Three temperature controllers and their three heater buttons need a home in the front of a machine cabinet. The opening is 270 wide and 193 high, between an upright 30 deep on the left and one 60 deep on the right. Their facing slots, for M5 nuts, run 15 behind the cabinet's front. The panel's face sits 2 behind that front.

Each controller has a 48 x 48 bezel, an IEC 61554 cut-out of 45 x 45 and a clamp frame 52 square behind. Each button has a 16 mm thread and an 18 mm head, and belongs under its controller. They switch 230 V, so the panel needs an M4 earth lug that can be reached with the panel in place. The load is a finger's push, and the room is an ordinary workshop. Forty a year.

A folded steel sheet does this without tooling: DC01, 1.5 mm, laser-cut, bent twice and powder-coated. It measures 269 x 192, so 1 mm is left for fitting in width and in height. The width can't do without it: on a panel as wide as the opening, a powder coat of some 0.08 a side makes it 0.16 too wide to go in. At 269 over the flanges, about 0.4 a side is left after coating; the screws draw the flanges up to the uprights.

The side flanges turn back along the uprights. M5 holes 13 behind the face, at ±60 in height, meet the slots, and the screws go in from inside, so none shows at the front. The right flange is 26 deep and stays within the profile. The left one is 52 deep: it reaches past the profile's back, 28 behind the face, and carries the earth screw at 40, where the head has free space. A toothed washer under the lug bites through the powder coat to bare steel.

The controllers stand at 65 pitch, which leaves 13 mm between their clamp frames. Each 16.2 mm button hole lies 67 below its controller's centre.

CAD program (CadQuery, mm):

```python
"""Instrument panel. The origin is the middle of its face, 2 behind the cabinet's front; y points into the cabinet, z up."""

import cadquery as cq


def row(count, pitch, middle=0):
    return [middle + (k - (count - 1) / 2) * pitch for k in range(count)]


def pair(half, middle=0):
    return (middle - half, middle + half)


CLEAR = {3: 3.4, 4: 4.5, 5: 5.5, 6: 6.6, 8: 9}
CELL = 30
POST = 60
RAIL_H = 60
WIDTH = 1060
TOP = 980
SPAN = WIDTH - 2 * POST
LINTEL = TOP - RAIL_H
UPRIGHT_X = 185
RIGHT_BAR_Z = 712
RIGHT_BAY = (UPRIGHT_X + CELL / 2, SPAN / 2)
PANEL_SET = 2
PANEL_LEG = 26
METER_PANEL = (RIGHT_BAY[1] - RIGHT_BAY[0] - 1, LINTEL - RIGHT_BAR_Z - CELL / 2 - 1, 1.5)  # 1 less than the opening each way, for the powder coat and fitting
METER_CUT = 45
METER_X = row(3, 65, -5)
METER_Z = 35
METER_BUTTON_Z = -32
METER_SCREWS = pair(60)
METER_LEG, METER_EARTH = 52, (-METER_PANEL[0] / 2, 40, -80)


w, h, t = METER_PANEL

# The folded sheet; inside radius one thickness
piece = (
    cq.Workplane("XY", origin=(0, 0, -h / 2))
    .polyline([
        (-w / 2, METER_LEG), (-w / 2, 0), (w / 2, 0), (w / 2, PANEL_LEG),
        (w / 2 - t, PANEL_LEG), (w / 2 - t, t), (-w / 2 + t, t), (-w / 2 + t, METER_LEG),
    ])
    .close()
    .extrude(h)
    .edges("|Z").edges(">>Y[1]").fillet(t)
    .edges("|Z and <Y").fillet(2 * t)
)

face = cq.Workplane("XZ")
piece = (
    piece.copyWorkplane(face)
    .pushPoints([(x, METER_Z) for x in METER_X])
    .rect(METER_CUT, METER_CUT)  # IEC 61554 cut-out, 45 x 45
    .cutBlind(-t)
    .copyWorkplane(face)
    .pushPoints([(x, METER_BUTTON_Z) for x in METER_X])
    .circle(16.2 / 2)
    .cutBlind(-t)
)

side = cq.Workplane("YZ", origin=(-w / 2, 0, 0))
piece = (
    piece.copyWorkplane(side)
    .pushPoints([(CELL / 2 - PANEL_SET, z) for z in METER_SCREWS])
    .circle(CLEAR[5] / 2)
    .cutBlind(w)
    .copyWorkplane(side)
    .pushPoints([METER_EARTH[1:]])
    .circle(CLEAR[4] / 2)
    .cutBlind(t)
)

result = piece
```
